Job: the body of a robot wrist. It carries a hand that bends ±125°, and the gears that drive it. Datum: where the forearm's line (X, forward) crosses the bend axis (Y).

- Forearm end at X -144: pilot Ø62, and six M8 threads on Ø80, three above and three below, 30° apart. A Ø6 dowel stands out 6 mm at Y +40, Z 0. Two concentric shafts come in there.
- Bend reducer: flange Ø126 seated at Y +66, pilot Ø102, twelve M5 on Ø114.
- Three bearing cartridges, Ø50 with a Ø75 x 4 flange and six M4 on Ø68: at X -102 from both sides, and at X 0 from the -Y side.
- Belt covers close the sides at Y +92 and Y -70. Under each, an M5 screw at X -60 holds the belt's idler: at Z -35.2 on the +Y side, at Z +35.2 on the -Y side.
- Underneath, two M6 screws at X -115 and X -85, Y -58, hold the clip of the gripper's hose.
- Hand: 94 mm wide and 94 mm high at its front, with a 44 mm radius round Y.
- Peak load from the hand: 398 N m about Y, with 1,300 N across it. Gears run in grease that is renewed from outside.
- Make 40 a year.

Bores from the rear and both sides have to line up and cross, and 40 a year do not pay for a pattern. I mill the housing from a block of 6061.

The fork is 98 mm wide and leaves the hand 2 mm each side. Its throat is two slopes that meet at X -60, set so that the hand can swing to 125° either way. The +Y cheek is 43 mm thick, because the reducer sinks into it; the other is 21 mm.

The forearm's threads face forward, so its six screws go in from the fork, through deep counterbores that leave 36 mm of grip. The joint's peak is 398 + 1,300 x 0.144 = 585 N m, so the top screw takes 585,000 x 40 / 8,000 = 2.9 kN, little for an M8.

Each cartridge flange sinks flush into its face, so a flat cover can lie over it. Two M8 ports underneath let grease in and out.

CAD program (CadQuery, mm):

```python
"""Wrist housing."""

import math
import cadquery as cq

PITCH = {3: 0.5, 4: 0.7, 5: 0.8, 6: 1, 8: 1.25, 10: 1.5, 12: 1.75, 16: 1.5, 18: 1, 24: 1.5}
TAP_DRILL = {3: 2.5, 4: 3.3, 5: 4.2, 6: 5, 8: 6.8, 10: 8.5, 12: 10.2, 16: 14.5, 18: 17, 24: 22.5}
CLEAR = {3: 3.4, 4: 4.5, 5: 5.5, 6: 6.6, 8: 9, 10: 11, 12: 13.5}
COUNTERBORE = {4: 8, 5: 10, 6: 11, 8: 14.5, 10: 17.5, 12: 20}
LEAD = 0.5
WRIST_DOWEL = (6, 12)
DOWEL_HALF = WRIST_DOWEL[1] / 2
GREASE_PORT = 8
MARK_D, MARK_DEPTH = 3, 2
NECK_PILOT = 62
NECK_PCD = 80
NECK_GRIP = 36
WRIST_R, WRIST_REAR, WRIST_NEAR, WRIST_FAR, WRIST_EDGE = 67, -144, 92, -70, 17
FORK, WRIST_SWING, CROSS = 49, 125, -102
R5_FLANGE = 126
R5_PILOT = 102
R5_PCD = 114
R5_SEAT = 66
WRIST_PORT = (-116, 33)
PORT_THREAD = 14.5
HOSE_PAD = [(-115, 58), (-85, 58)]
CART_D = 50
CART_FLANGE = 75
CART_FLANGE_T = 4
COVER_PCD = 68
TENSIONER_AT = (-60, 35.2)


def sin(a):
    return math.sin(math.radians(a))


def cos(a):
    return math.cos(math.radians(a))


def polar(r, a):
    return r * cos(a), r * sin(a)


def ring(count, pcd, start=0.0):
    return [polar(pcd / 2, start + 360 * k / count) for k in range(count)]


def under(z):
    return cq.Workplane(cq.Plane((0, 0, z), (1, 0, 0), (0, 0, -1)))


def near(y):
    """Faces +Y; its second axis is -Z."""
    return cq.Workplane(cq.Plane((0, y, 0), (1, 0, 0), (0, 1, 0)))


def far(y):
    """Faces -Y; its second axis is +Z."""
    return cq.Workplane("XZ", origin=(0, y, 0))


def ahead(x):
    return cq.Workplane("YZ", origin=(x, 0, 0))


def behind(x):
    return cq.Workplane(cq.Plane((x, 0, 0), (0, -1, 0), (-1, 0, 0)))


def drill(face, spots, d, depth):
    return face.pushPoints(spots).circle(d / 2).extrude(-depth)


def tap(face, spots, m, depth):
    """Blind threads, with the tap drill three pitches deeper."""
    return drill(face, spots, m, depth).union(drill(face, spots, TAP_DRILL[m], depth + 3 * PITCH[m]))


def counterbore(face, spots, m, depth, sunk):
    return drill(face, spots, CLEAR[m], depth).union(drill(face, spots, COUNTERBORE[m], sunk))


def seat(face, spot, d, depth):
    """A bore with a lead-in."""
    bore = (
        cq.Workplane("XZ")
        .polyline([(0, 0), (d / 2 + LEAD, 0), (d / 2, -LEAD), (d / 2, -depth), (0, -depth)])
        .close()
        .revolve(360, (0, 0, 0), (0, 1, 0))
    )
    mouth = face.plane.location * cq.Location(cq.Vector(spot[0], spot[1], 0))
    return cq.Workplane(obj=bore.val().moved(mouth))


NECK_SCREWS, NECK_DOWEL = [polar(NECK_PCD / 2, side + 30 * k) for side in (90, 270) for k in (-1, 0, 1)], (NECK_PCD / 2, 0)
R5_SCREWS = ring(12, R5_PCD, 15)
COVER_RING = ring(6, COVER_PCD)
R5_FLANGE_T = WRIST_NEAR - R5_SEAT
WRIST_PORTS = [(WRIST_PORT[0], s * WRIST_PORT[1]) for s in (-1, 1)]
HOUSING_MARKS = [((WRIST_R * cos(45), -FORK - 4, WRIST_R * sin(45)), (cos(45), 0, sin(45)))]


def fork_room():
    """What the hand sweeps through, seen along the bend axis, Y."""
    slant = 180 - WRIST_SWING
    tip = -FORK / sin(slant)
    rim = (tip - (WRIST_R + 5) / math.tan(math.radians(slant)), WRIST_R + 5)
    return [(tip, 0), rim, (WRIST_R + 5, rim[1]), (WRIST_R + 5, -rim[1]), (rim[0], -rim[1])]


part = (
    far(WRIST_NEAR)
    .moveTo(0, WRIST_R)
    .lineTo(WRIST_REAR + WRIST_EDGE, WRIST_R)
    .lineTo(WRIST_REAR, WRIST_R - WRIST_EDGE)
    .lineTo(WRIST_REAR, WRIST_EDGE - WRIST_R)
    .lineTo(WRIST_REAR + WRIST_EDGE, -WRIST_R)
    .lineTo(0, -WRIST_R)
    .threePointArc((WRIST_R, 0), (0, WRIST_R))
    .close()
    .extrude(WRIST_NEAR - WRIST_FAR)
)
part = (
    part.cut(far(FORK).polyline(fork_room()).close().extrude(2 * FORK))
    .cut(drill(near(WRIST_NEAR), [(0, 0)], R5_FLANGE + 0.6, R5_FLANGE_T))
    .cut(seat(near(R5_SEAT), (0, 0), R5_PILOT, R5_SEAT - FORK))
    .cut(tap(near(R5_SEAT), R5_SCREWS, 5, 12))
    .cut(drill(near(WRIST_NEAR), [(CROSS, 0)], CART_D, WRIST_NEAR - WRIST_FAR))
)
for face, x, depth in ((near(WRIST_NEAR), CROSS, 20), (far(WRIST_FAR), CROSS, 20), (far(WRIST_FAR), 0, -WRIST_FAR - FORK)):
    floor = face.workplane(offset=-CART_FLANGE_T)
    part = (
        part.cut(drill(face, [(x, 0)], CART_FLANGE + 0.4, CART_FLANGE_T))
        .cut(seat(floor, (x, 0), CART_D, depth - CART_FLANGE_T))
        .cut(tap(floor, [(x + dx, dy) for dx, dy in COVER_RING], 4, 10))
    )
part = (
    part.cut(seat(behind(WRIST_REAR), (0, 0), NECK_PILOT, 6))
    .cut(drill(behind(WRIST_REAR), [(0, 0)], CART_D + 2, CROSS - WRIST_REAR + 4))
    .cut(counterbore(ahead(-FORK), NECK_SCREWS, 8, -FORK - WRIST_REAR, -FORK - WRIST_REAR - NECK_GRIP))
    .cut(drill(ahead(WRIST_REAR + DOWEL_HALF + 1), [NECK_DOWEL], WRIST_DOWEL[0], DOWEL_HALF + 1))
)
for face in (near(WRIST_NEAR), far(WRIST_FAR)):
    part = part.cut(tap(face, [TENSIONER_AT], 5, 11))
part = (
    part.cut(drill(under(-WRIST_R), WRIST_PORTS, TAP_DRILL[GREASE_PORT], WRIST_R))
    .cut(tap(under(-WRIST_R), WRIST_PORTS, GREASE_PORT, PORT_THREAD))
    .cut(tap(under(-WRIST_R), HOSE_PAD, 6, 10))
)
# Dimples, each given by its spot and the way out of it. The two across a joint stand in line at that axis's zero.
for at, out in HOUSING_MARKS:
    face = cq.Workplane(cq.Plane(at, (0, 1, 0), out)).workplane(offset=1)
    part = part.cut(drill(face, [(0, 0)], MARK_D, MARK_DEPTH + 1))

result = part
```
